This is the lower half of a pool robot's dry box, used down to 4 m. Datum: pool floor below the robot's centre, y backward, z up, mm.

The cover's flat face lies at z 80; a lip of 223.2 x 101.4 reaches 2.5 below it into the case and locates it. Its screws stand at x 0, ±52, ±104 on y 30 and 155, and at x ±123.4 on y 58, 94, 134.

Two gearmotors, 90 long, 42 across at the gearbox and 38 at the motor behind it, lie along x at y 114.5, z 51.3, faces at x ±105.5. Their brackets have 21.9 mm spigots out to x ±113, and lugs that rest at z 49.8, screwed at x ±100, y 69.5 and 85.5. Each shaft leaves through two 22 x 6 mm lip seals.

A 160 x 44 board lies at y 67, z 36; holes ±74, ±16 from its middle. A soft drying sachet, 22 x 5 and 30 high, stands on the floor at (0, 137). Four 8.2 mm chassis posts end at z 75, at (±78, 27) and (±78, 158). 40,000 yearly.

Four metres of water press with 0.04 MPa. On a floor of 223 x 101 mm, 3.5 mm thick, that makes about 17 MPa, so I take glass-filled PP, moulded in one piece.

The rim has a groove 4 mm wide and 2.3 deep for a 3 mm O-ring, which squeezes it by 23 %. All cover and chassis screws stand outside this ring. Inside, the brackets and the board sit on blind bosses, so no screw opens a way for water.

In each end one 22 mm bore takes the bracket's spigot from inside and both seals from outside, which puts the shaft on the seals' centre. Slides form these ends. Two saddles carry the motors' tails.

Case and chassis shrink differently. One rear chassis post therefore fits a round socket and locates the case, and the other fits a long one and only aligns it. Except at the round socket, the chassis screws pass through slots with 1.6 mm of travel.

CAD program (CadQuery, mm):

```python
"""Block case."""

import math
import cadquery as cq

DRAFT, FINE_DRAFT, LEAST_DRAFT = 1, 0.6, 0.52
RIB_ROOT_R = 0.8  # here it rounds the inner edge of the case's mouth
BOSS_D, PILOT_D, CLEAR_D, PILOT_DEPTH = 8.2, 3.2, 4.4, 11  # for 4 mm thread-forming screws
AXLE_Y, AXLE_Z = 147, 70
MODULE = 2.5
GEAR_TEETH = 12
RING_TEETH = 42
GEAR_DISTANCE = MODULE * (RING_TEETH - GEAR_TEETH) / 2
DRIVE_ANGLE = 210
DRIVE_Y, DRIVE_Z = AXLE_Y + GEAR_DISTANCE * math.cos(math.radians(DRIVE_ANGLE)), AXLE_Z + GEAR_DISTANCE * math.sin(math.radians(DRIVE_ANGLE))
CASE_HALF, CASE_FRONT_Y, CASE_BACK_Y, CASE_CORNER = 111.4, 42, 143, 7  # inside, at the floor
CASE_WALL, CASE_FLOOR_Z, CASE_TOP_Z, FLANGE_T = 3.5, 26, 80, 5
CASE_END_X, SEAL_BOSS_D = 115.2, 27.4
CORD_OFFSET = 4.5
GROOVE_WIDTH = 4
GROOVE_DEPTH = 2.3
GROOVE_R = 0.6
COVER_SCREWS = [(x, y) for x in (-104, -52, 0, 52, 104) for y in (CASE_FRONT_Y - 12, CASE_BACK_Y + 12)]
END_SCREWS = [(s * (CASE_HALF + 12), y) for s in (-1, 1) for y in (58, 94, 134)]  # these go in from below
CASE_MOUNTS = [(x, y) for x in (-78, 78) for y in (CASE_FRONT_Y - 15, CASE_BACK_Y + 15)]
CASE_DATUM, CASE_SLOT_AT, MOUNT_TRAVEL = CASE_MOUNTS[1], CASE_MOUNTS[3], 1.6  # one rear post locates it and the other aligns it; the other seats are slots that point at the first
CAN_D = 38
BRACKET_LUG_T = 3
BRACKET_SCREW_X, BRACKET_SCREWS = 100, (29, 45)  # ahead of the motor's axis
SEAL_OD, SEAL_WIDTH, SEAL_SEAT_X = 22, 6, 113  # DIN 3760 shaft seals, two to a shaft with grease between them
SEAL_BOSS_LENGTH = 2 * SEAL_WIDTH + 0.6
PUMP_Y = 78
BOARD_Y = 67
BOARD_Z = 36
BOARD_HOLES = [(x, y) for x in (-74, 74) for y in (-16, 16)]
SACHET_AT = (0, 137)
TAN = lambda degrees: math.tan(math.radians(degrees))
level = lambda z: cq.Workplane("XY", origin=(0, 0, z))
UP = (0, 0, 1)
DOWN = (0, 0, -1)


def drafted(size, at, height, draft=DRAFT):
    """A block centred on its base; it narrows away from its base, or widens if the draft is negative."""
    lean = abs(height) * TAN(draft)
    return (
        cq.Workplane("XY", origin=at)
        .rect(*size)
        .workplane(offset=height)
        .rect(size[0] - 2 * lean, size[1] - 2 * lean)
        .loft(ruled=True)
    )


def pegs(points, z, way, length, d, draft):
    """Rounds of diameter d at their base, which narrow along their way by the draft."""
    return cq.Workplane("XY").newObject(
        [
            cq.Solid.makeCone(d / 2, d / 2 - length * TAN(draft), length, cq.Vector(x, y, z), cq.Vector(way))
            for x, y in points
        ]
    )


def bosses(points, z, way, length, d=BOSS_D):
    """Screw bosses, from their tips to their wider roots."""
    return pegs(points, z, way, length, d, -FINE_DRAFT)


def pilots(points, z, way, depth=PILOT_DEPTH, d=PILOT_D):
    """The cored holes of thread-forming screws."""
    return pegs(points, z, way, depth, d, FINE_DRAFT)


def turned(profile, at, way):
    """A profile of radii and heights, revolved."""
    x_dir = cq.Vector(0, 1, 0)
    plane = cq.Plane(origin=at, xDir=x_dir, normal=x_dir.cross(cq.Vector(way)))
    return cq.Workplane(plane).polyline(profile).close().revolve(360, (0, 0, 0), (0, 1, 0))


def rounded_plan(half, grown, z, radius):
    return (
        cq.Sketch()
        .rect(2 * half, CASE_BACK_Y - CASE_FRONT_Y + 2 * grown)
        .vertices()
        .fillet(radius)
        .moved(cq.Location((0, (CASE_FRONT_Y + CASE_BACK_Y) / 2, z)))
    )


def case_plan(grown, z):
    return rounded_plan(CASE_HALF + grown, grown, z, CASE_CORNER + grown)


def flange(z, mounts):
    body = cq.Workplane("XY").placeSketch(case_plan(9, z)).extrude(FLANGE_T)
    for points, width in ((COVER_SCREWS, 10), (mounts, 13)):
        ears = [(x, y + math.copysign(5, PUMP_Y - y)) for x, y in points]
        body = body.union(level(z).pushPoints(ears).slot2D(10 + width, width, 90).extrude(FLANGE_T))
    ears = [(x - math.copysign(5, x), y) for x, y in END_SCREWS]
    return body.union(level(z).pushPoints(ears).slot2D(20, 10).extrude(FLANGE_T))


def bracket_screws():
    return [(s * BRACKET_SCREW_X, DRIVE_Y - ahead) for s in (-1, 1) for ahead in BRACKET_SCREWS]


def seal_boss(s):
    r = SEAL_BOSS_D / 2
    profile = [(0, 0), (r, 0), (r - 0.2, SEAL_BOSS_LENGTH), (0, SEAL_BOSS_LENGTH)]
    return turned(profile, (s * SEAL_SEAT_X, DRIVE_Y, DRIVE_Z), (s, 0, 0))


def seal_bore(s):
    """All that pierces the case's end: it takes the bracket's spigot from inside and the seals from outside."""
    r, start = SEAL_OD / 2, CASE_HALF - 1
    seat = SEAL_SEAT_X - start
    end = seat + SEAL_BOSS_LENGTH
    profile = [(0, 0), (r, 0), (r, seat + 2 * SEAL_WIDTH), (r + 0.3, end), (0, end)]
    return turned(profile, (s * start, DRIVE_Y, DRIVE_Z), (s, 0, 0))


def mount_slot(at, z, width):
    """A slot that lets the case and the chassis shrink differently."""
    toward = math.degrees(math.atan2(at[1] - CASE_DATUM[1], at[0] - CASE_DATUM[0]))
    return cq.Sketch().slot(MOUNT_TRAVEL, width, toward).moved(cq.Location((at[0], at[1], z)))


under = CASE_TOP_Z - FLANGE_T
socket = [(BOSS_D / 2 + 0.7, 3), (BOSS_D / 2 + 0.13, 2.2), (BOSS_D / 2 + 0.08, 0)]  # radius and depth below the flange; its mouth comes first
lean = (CASE_TOP_Z - CASE_FLOOR_Z) * TAN(LEAST_DRAFT)

case = (
    cq.Workplane("XY")
    .placeSketch(
        rounded_plan(CASE_END_X, CASE_WALL - 0.5, CASE_FLOOR_Z - CASE_WALL, CASE_CORNER + CASE_WALL),
        rounded_plan(CASE_END_X, CASE_WALL + lean, under, CASE_CORNER + CASE_WALL),
    )
    .loft(ruled=True)
    .union(flange(under, CASE_MOUNTS))
)
case = case.edges(cq.selectors.NearestToPointSelector((0, CASE_FRONT_Y - CASE_WALL, under))).fillet(CASE_WALL / 2)
case = case.union(bosses(COVER_SCREWS, CASE_TOP_Z - PILOT_DEPTH - 1, UP, 8))

for x, y in COVER_SCREWS + [(x + side, y) for x, y in CASE_MOUNTS for side in (-5.2, 5.2)]:  # gussets under the ears
    wall_y = CASE_FRONT_Y - 2 if y < PUMP_Y else CASE_BACK_Y + 2
    tip_y = wall_y + math.copysign(7.5, y - wall_y)
    gusset = (
        cq.Workplane("YZ", origin=(x - 2, 0, 0))
        .polyline([(wall_y, under + 1), (tip_y, under + 1), (tip_y - math.copysign(0.2, y - wall_y), under - 6), (wall_y, under - 15)])
        .close()
        .extrude(4)
    )
    case = case.union(gusset.intersect(drafted((2.2, 200), (x, 100, under + 1), -17, FINE_DRAFT)))

# sockets for the rear posts, one round and one long
case = case.union(pegs([CASE_DATUM, CASE_SLOT_AT], under, DOWN, 3, 13, 2))
case = case.cut(turned([*socket, (0, 0), (0, 3)], (*CASE_DATUM, under), DOWN))
case = case.cut(
    cq.Workplane("XY")
    .placeSketch(*[mount_slot(CASE_SLOT_AT, under - depth, 2 * r) for r, depth in socket])
    .loft(ruled=True)
)
case = case.cut(
    cq.Workplane("XY")
    .placeSketch(*[mount_slot(at, under, CLEAR_D) for at in CASE_MOUNTS if at != CASE_DATUM])
    .extrude(FLANGE_T)
)

case = case.cut(
    cq.Workplane("XY")
    .placeSketch(case_plan(0, CASE_FLOOR_Z), case_plan(lean, CASE_TOP_Z))
    .loft(ruled=True)
)
case = case.edges(cq.selectors.NearestToPointSelector((0, CASE_FRONT_Y, CASE_FLOOR_Z))).fillet(CASE_WALL / 2)
case = case.edges(cq.selectors.NearestToPointSelector((0, CASE_FRONT_Y, CASE_TOP_Z))).fillet(RIB_ROOT_R)  # leads the cover's lip in, and clears its root

groove_z = CASE_TOP_Z - GROOVE_DEPTH
groove = (
    cq.Workplane("XY")
    .placeSketch(case_plan(CORD_OFFSET + GROOVE_WIDTH / 2, groove_z))
    .extrude(GROOVE_DEPTH)
    .cut(cq.Workplane("XY").placeSketch(case_plan(CORD_OFFSET - GROOVE_WIDTH / 2, groove_z)).extrude(GROOVE_DEPTH))
    .faces("<Z")
    .edges()
    .fillet(GROOVE_R)
)
case = case.cut(groove)
case = case.cut(pilots(COVER_SCREWS, CASE_TOP_Z, DOWN, 13))
case = case.cut(level(under).pushPoints([CASE_DATUM, *END_SCREWS]).circle(CLEAR_D / 2).extrude(FLANGE_T))

for s in (-1, 1):
    case = case.union(seal_boss(s))
    root = cq.selectors.BoxSelector(
        (s * CASE_END_X - 0.5, DRIVE_Y - SEAL_BOSS_D / 2 - 1, DRIVE_Z - SEAL_BOSS_D / 2 - 1),
        (s * CASE_END_X + 0.5, DRIVE_Y + SEAL_BOSS_D / 2 + 1, DRIVE_Z + SEAL_BOSS_D / 2 + 1),
        boundingbox=True,
    )
    case = case.edges(root).fillet(CASE_WALL / 2)
    case = case.cut(seal_bore(s))
    saddle = drafted((2.4, 36), (s * 40, DRIVE_Y, CASE_FLOOR_Z), DRIVE_Z - CASE_FLOOR_Z - 11)
    can = cq.Workplane("YZ", origin=(0, DRIVE_Y, DRIVE_Z)).circle((CAN_D + 0.3) / 2).extrude(s * 60)
    case = case.union(saddle.cut(can))

seat = DRIVE_Z - BRACKET_LUG_T / 2  # blind bosses for the motor brackets
case = case.union(bosses(bracket_screws(), seat, DOWN, seat - CASE_FLOOR_Z))
case = case.cut(pilots(bracket_screws(), seat, DOWN, seat - CASE_FLOOR_Z))

well = (*SACHET_AT, CASE_FLOOR_Z)  # for the drying sachet
case = case.union(drafted((26, 9), well, 12).cut(drafted((21.6, 4.6), well, 12, -FINE_DRAFT)))

board_screws = [(x, BOARD_Y + y) for x, y in BOARD_HOLES]
case = case.union(bosses(board_screws, BOARD_Z, DOWN, BOARD_Z - CASE_FLOOR_Z, 6.4))
case = case.cut(pilots(board_screws, BOARD_Z, DOWN, BOARD_Z - CASE_FLOOR_Z, 2.3))

result = case
```
